Each driven wheel of a small robot sits on a 20 mm axle in two sealed 6004 ball bearings. One axle nut clamps everything on the axle, and this part carries that clamping force from one inner ring to the other.

- Bearings: 20 mm bore, inner ring 27 mm across its outside.
- The housing's two shoulders, against which the outer rings rest, are 62 mm apart. The bearings must run without being squeezed sideways.
- Housing bore between the bearings: 38.4 mm.
- Clamping force: up to 15 kN.
- It turns with the axle, in a sealed space.
- Two per robot, ten a year.

The length decides how the bearings run. With the nut tight it should be 62 mm, the same as between the housing's shoulders, so that the balls aren't loaded sideways. At 15 kN its 201 mm² section shortens by 15,000 × 62 / (201 × 69,000) = 0.07 mm, so a sleeve made 62 mm long would squeeze the bearings. It is therefore 62.08 mm long before clamping, and the nut is tightened to the full 15 kN, which brings it to 62.01 mm. Each sleeve is turned to 0.07 to 0.09 mm more than the distance measured between its housing's shoulders: 62.07 to 62.09 mm where that is 62.00 mm.

The rest is a plain sleeve turned from 6061 bar. Its bore of 20.5 mm slides over the axle. Its outside of 26 mm stays within the 27 mm inner ring, so it can't rub on the seals.

After the 0.4 mm chamfers, each end still has a ring from 21.3 to 25.2 mm, about 142 mm². At 15 kN that is 106 MPa, well under the alloy's yield of about 276 MPa, so strength doesn't call for steel. Steel would shorten by only 0.02 mm, but it would need some extra length too, and would add weight. It needs no finish inside the sealed housing.

CAD program (FreeCAD, mm):

```python
"""Axle spacer."""

import FreeCAD as App
import Part
from FreeCAD import Vector

AXLE_D = 20
AXLE_COLLAR = 26
HOUSING_IN = 52
HOUSING_OUT = 34
SPACER_EXTRA = 0.08  # 0.07 to 0.09 over the distance measured between the housing's shoulders; the tight nut takes up 0.07
BEARINGS = {"6002": (15, 32, 9, 20.4), "6004": (20, 42, 12, 27), "6201": (12, 32, 10, 18.4), "6804": (20, 32, 7, 23.8)}  # bore, outside, width, inner ring


def sleeve(bore, outside, length, edge=0.4):
    tube = Part.makeCylinder(outside / 2, length).cut(Part.makeCylinder(bore / 2, length))
    rims = [e for e in tube.Edges if isinstance(e.Curve, Part.Circle)]
    return tube.makeChamfer(edge, rims)


def make_axle_spacer():
    return sleeve(AXLE_D + 0.5, AXLE_COLLAR, HOUSING_IN + HOUSING_OUT - 2 * BEARINGS["6004"][2] + SPACER_EXTRA)


result = make_axle_spacer()
Part.show(result)
```
